- Job: a one-piece hand tool that presses strip caps into a PCR plate and lifts them out again.
- Datum: a well's centre, at deck level. Wells repeat every 9 mm both ways. Rims are 7 mm across and 1 mm high, with 5.5 mm mouths.
- Caps: flat, or domed 5.4 mm wide and 2 mm high. Touch nothing within 1.5 mm of a cap's centre, nor the next cap.
- Lifting: go under the 1.8 mm wide web midway between two wells, 1 mm above the deck. The web slips on slopes above 14°.
- Loads: 80 N pressing; lifting 50 N fully under the web, 20 N at the very tip.
- Gloved hand, 90 mm wide; under 150 mm and 45 g.
- 4 to 40 °C; wiped with water and 70% ethanol, now and then briefly with dilute bleach and rinsed; no crevices.
- 2,000 a year, with at most €2,000 for tooling.

The 2 mm gap between rims settles most of this part. The toe is 1.8 mm wide with a 0.5 mm point, and flares to a shank 5 × 2.4 mm where bending is greatest. There 50 N at a 5.5 mm lever gives 57 MPa, and 20 N at the tip gives about 73 MPa in the toe. Moist unfilled nylon bears 50 MPa at most, so the rod is PA6-GF30, good for about 100 MPa.

The toe's top is 40° off the axis. With the tool leaned to 42° it slopes only 8°, and the web stays on.

At the other end an 8 mm boss clears the next cap by 1.5 mm. Its 5 mm cup centres on domes, and its land presses flat caps over the well's wall.

The 18 mm barrel gives a gloved hand a thick grip for pressing, and a 15.3 mm waist gives a pinch grip for lifting. So thick a solid would sink in a mould, and the tooling money is short: it is turned, then the hook is milled from two sides.

CAD program (CadQuery, mm):

```python
"""Cap tool, hook down. The origin is on the tool's axis at the nose's face, not at a well:
the body runs up +z to the boss, and the hook hangs below z = 0 with its toe toward -x."""

from math import radians, sqrt, tan
import cadquery as cq

body_length = 124
barrel_d = 18
nose_d, nose_length, nose_blend = 6, 6.5, 5
cone_angle = 30
bulge_r = 5
waist_from, waist_to, waist_r = 19, 42, 50  # finger hollow
shoulder_at, shoulder_angle, shoulder_r = 113, 50, 5
boss_d, boss_blend = 8, 4
edge_r = 0.2  # broken edge of the boss
cup_d, cup_depth, cup_floor_d = 5, 2, 3  # seats on a domed cap above its skirt, and leaves a land over a 0.2 ml tube's 7 mm rim
mouth_r = 0.5  # the cup's lead-in
shank_t = 2.4
knee_at, knee_r = 4.5, 2
heel_r = 3
toe_reach = 4.8  # from the axis to where top and sole would meet
top_angle, sole_angle = 40, 62  # off the axis
point_r = 0.25  # blunt enough to bear a cap on its very end
root_r = 1.1
shank_w, toe_w = 5, 1.8  # wide where it bends, narrow to pass between two 7 mm tube rims at 9 mm pitch
flare_at, flare_angle, flare_r = 5.8, 35, 4  # the flanks open as the round rims do, and clear them until the point is 1.5 past their centres
cone_top = nose_length + (barrel_d - nose_d) / 2 / tan(radians(cone_angle))
boss_foot = shoulder_at + (barrel_d - boss_d) / 2 / tan(radians(shoulder_angle))
hook_length = knee_at + (toe_reach - shank_t / 2) / tan(radians(top_angle))
flare_top = flare_at - (shank_w - toe_w) / 2 / tan(radians(flare_angle))
heel_at = hook_length - (toe_reach + shank_t / 2) / tan(radians(sole_angle))


def round_corners(sketch, corners):
    for point, radius in corners:
        sketch = sketch.vertices(cq.selectors.NearestToPointSelector((*point, 0))).fillet(radius).reset()
    return sketch


def body_section():
    """Half section of the turned body: radius along x, length along y."""
    r = barrel_d / 2
    nose, neck, bulge = (nose_d / 2, 0), (nose_d / 2, nose_length), (r, cone_top)
    shoulder, foot, rim = (r, shoulder_at), (boss_d / 2, boss_foot), (boss_d / 2, body_length)
    mouth, floor = (cup_d / 2, body_length), (cup_floor_d / 2, body_length - cup_depth)
    waist_depth = waist_r - sqrt(waist_r**2 - ((waist_to - waist_from) / 2) ** 2)
    outline = (
        cq.Workplane("XY")
        .moveTo(*floor)
        .lineTo(0, floor[1])
        .lineTo(0, 0)
        .lineTo(*nose)
        .lineTo(*neck)
        .lineTo(*bulge)
        .lineTo(r, waist_from)
        .threePointArc((r - waist_depth, (waist_from + waist_to) / 2), (r, waist_to))
        .lineTo(*shoulder)
        .lineTo(*foot)
        .lineTo(*rim)
        .lineTo(*mouth)
        .close()
    )
    return round_corners(
        cq.Sketch().face(outline.val()),
        [(neck, nose_blend), (bulge, bulge_r), (shoulder, shoulder_r), (foot, boss_blend),
         (rim, edge_r), (mouth, mouth_r)],
    )


def rooted(outline, corners):
    """A hook's outline, blended into a foot that lies inside the nose."""
    w = nose_d / 2 + root_r
    points = [*outline, (w, 0), (w, root_r), (-w, root_r), (-w, 0)]
    roots = [(outline[0], root_r), (outline[-1], root_r)]
    return round_corners(cq.Sketch().polygon([*points, points[0]]), corners + roots)


def hook_side():
    """The hook from the side: shank, heel and a wedge-shaped toe."""
    t = shank_t / 2
    knee, point, heel = (-t, -knee_at), (-toe_reach, -hook_length), (t, -heel_at)
    return rooted([(-t, 0), knee, point, heel, (t, 0)], [(knee, knee_r), (heel, heel_r), (point, point_r)])


def hook_front():
    """The hook from the front: a wide shank that sweeps in to a narrow toe."""
    hip, throat = (shank_w / 2, -flare_top), (toe_w / 2, -flare_at)
    right = [(toe_w / 2, -hook_length), throat, hip, (shank_w / 2, 0)]
    left = [(-x, y) for x, y in reversed(right)]
    corners = [((side * x, y), flare_r) for x, y in (hip, throat) for side in (-1, 1)]
    return rooted(left + right, corners)


section, side, front = body_section(), hook_side(), hook_front()
hook = (
    cq.Workplane("XZ")
    .placeSketch(side)
    .extrude(nose_d, both=True)
    .intersect(cq.Workplane("YZ").placeSketch(front).extrude(nose_d, both=True))
)
# the root's blend ends at the nose's edge
hook = hook.cut(cq.Workplane("XY").circle(barrel_d / 2).circle(nose_d / 2).extrude(root_r, both=True))
body = cq.Workplane("XZ").placeSketch(section).revolve(360, (0, 0, 0), (0, 1, 0))

result = body.union(hook)
```
